The front of a welded sheet body has to be held down to the vehicle's base from inside. Design the bracket for this; two per vehicle, 120 a year.

- Body: 1.5 mm steel front wall, upright, standing on the base. The bracket is spot-welded to its inner face.
- Base: flat top with an M6 clinch nut set in it, 30.5 mm behind the wall's inner face. The screw is driven from above, through a hatch, with a washer 17 mm in diameter and 3 mm thick.
- A recess for a sensor ends 17 mm to one side of the screw's axis.
- The welded body can be out of place by 2 mm in any direction when it is lowered on.

A 200 N pull on the body's front handle is shared by both brackets and tries to draw the wall forward. Nothing may show outside.

The body's scatter of 2 mm matters most here. An 11 mm hole round an M6 screw gives 2.5 mm of play every way, and the thick 17 mm washer bridges it.

The bracket is a plain angle of 3 mm S235, laser-cut and folded once. One leg lies on the base, the other stands against the wall. Both are 44 mm long. That leaves 13.5 mm behind the screw's axis for the washer's 8.5 mm radius, and a long upright face for the spot welds.

At 26 mm wide it reaches 13 mm to each side of the screw, so it lies 4 mm clear of the recess, and still 2 mm clear when the body sits 2 mm out of place. Its share of the pull is 100 N. Even if all of it acted at the top of the upright leg, the fold would see 100 × 44 / 39 = 113 N/mm², under half of yield. It is powder-coated with the body.

CAD program (CadQuery, mm):

```python
"""Shell foot."""

import cadquery as cq

SKIN = 1.5
PLATE = 3
SHELL_L = 943
FOOT_X = 911
FOOT_W = 26
FOOT_L = 44
FOOT_HOLE = 11

BEND = 2 * PLATE  # outer radius; the inner one is the plate's thickness

foot = (
    cq.Workplane("XZ")
    .moveTo(-FOOT_L, 0)
    .lineTo(-BEND, 0)
    .tangentArcPoint((0, BEND), relative=False)
    .lineTo(0, FOOT_L)
    .lineTo(-PLATE, FOOT_L)
    .lineTo(-PLATE, BEND)
    .tangentArcPoint((-BEND, PLATE), relative=False)
    .lineTo(-FOOT_L, PLATE)
    .close()
    .extrude(FOOT_W / 2, both=True)
    .faces("<Z")
    .workplane(origin=(FOOT_X - SHELL_L + SKIN, 0, 0))
    .hole(FOOT_HOLE)
)

result = foot
```
